Grip is this part's whole job. Two driven wheels move a 250 g toy over smooth indoor floors, and about half its weight rests on them. We need a friction of around 0.8, or the toy will not turn itself away from walls.

The wheel's rim is 14.0 mm in diameter beside its flange and 13.9 at the open end, and 4.1 mm wide. The flange is 15.4 mm across. The axle should run about 8.5 mm above the floor. The wheel turns in a slot in a housing, which allows 18 mm over the fitted part. It turns at 230 rpm, often slipping against a wall, and a child's hand may press 25 N on each wheel. It must not creep on the rim or come off. Yearly quantity: 400,000.

A soft thermoplastic elastomer gives the friction, and it can be injection moulded in seconds, where rubber would have to cure.

The tyre is a plain ring, 4.1 mm wide to fill the rim. Its bore is 13.4 mm, 0.6 less than the rim, so it is stretched by about 4.5% when fitted. With a modulus of about 2.5 MPa, the ring then presses on the rim with some 4 N in all. Each tyre carries about 0.6 N of the toy, so the floor can drag on it with only some 0.5 N, and the stretch alone holds that.

It does not hold under a child's hand. With 25 N on the wheel, a shove lets the floor drag with 0.8 x 25 = 20 N, at a radius of 8.7 mm: 174 N mm. The hand presses the tyre on the rim too, but at the same friction the rim holds only 0.8 x (25 + 4) = 23 N at 7 mm: 162 N mm. So with stretch alone the tyre could creep, and a sideways shove would come within 3 N of pushing it off the open end. It is therefore also glued to the polypropylene rim, all round and over the full 4.1 mm, with cyanoacrylate. Neither polypropylene nor the elastomer takes this glue well, so the rim and the tyre's bore both get a polyolefin primer first. The tyre is then pushed up to the flange in one stroke, before the glue sets. The bond then carries 25 N on 180 mm², or 0.14 MPa, which is little for such a joint.

The outside is moulded at 17 mm. Stretching lifts it by up to 0.3 mm in radius, which still leaves room in the 18 mm slot. The wall is 1.8 mm thick, and both outer edges are rounded by 0.6 mm. The mould parts in the middle of the tread, and the ring is stripped off a core from one side.

CAD program (build123d, mm):

```python
"""Tyre."""

import math
from build123d import *

TYRE_STRETCH = 0.6
DRIVE_D = 17
DRIVE_W = 5
RIM_D = 14


def outline(corners):
    """A closed wire in XY through corners (u, v) or (u, v, radius)."""
    marks = []
    for k, corner in enumerate(corners):
        at = Vector(*corner[:2])
        if len(corner) == 2:
            marks.append((at,))
            continue
        back, on = ((Vector(*corners[i % len(corners)][:2]) - at).normalized() for i in (k - 1, k + 1))
        half = math.radians(back.get_angle(on)) / 2
        run = corner[2] / math.tan(half)
        marks.append((at + back * run, at + (back + on).normalized() * corner[2] * (1 / math.sin(half) - 1), at + on * run))
    edges = []
    for mark, after in zip(marks, marks[1:] + marks[:1]):
        if len(mark) == 3:
            edges.append(Edge.make_three_point_arc(*mark))
        edges.append(Edge.make_line(mark[-1], after[0]))
    return Wire(edges)


def turned(corners, plane=Plane.XY):
    """A profile of (radius, height) corners revolved about the plane's normal."""
    return plane * Solid.revolve(Plane.XZ * Face(outline(corners)), 360, Axis.Z)


rim_d = RIM_D
outer_d = DRIVE_D
start = 0.9
end = DRIVE_W

# Stretched on to the rim, and glued to it over the full width
inner = (rim_d - TYRE_STRETCH) / 2
with BuildPart() as ring:
    add(turned(((inner, start), (outer_d / 2, start, 0.6), (outer_d / 2, end, 0.6), (inner, end))))

result = ring.part
```
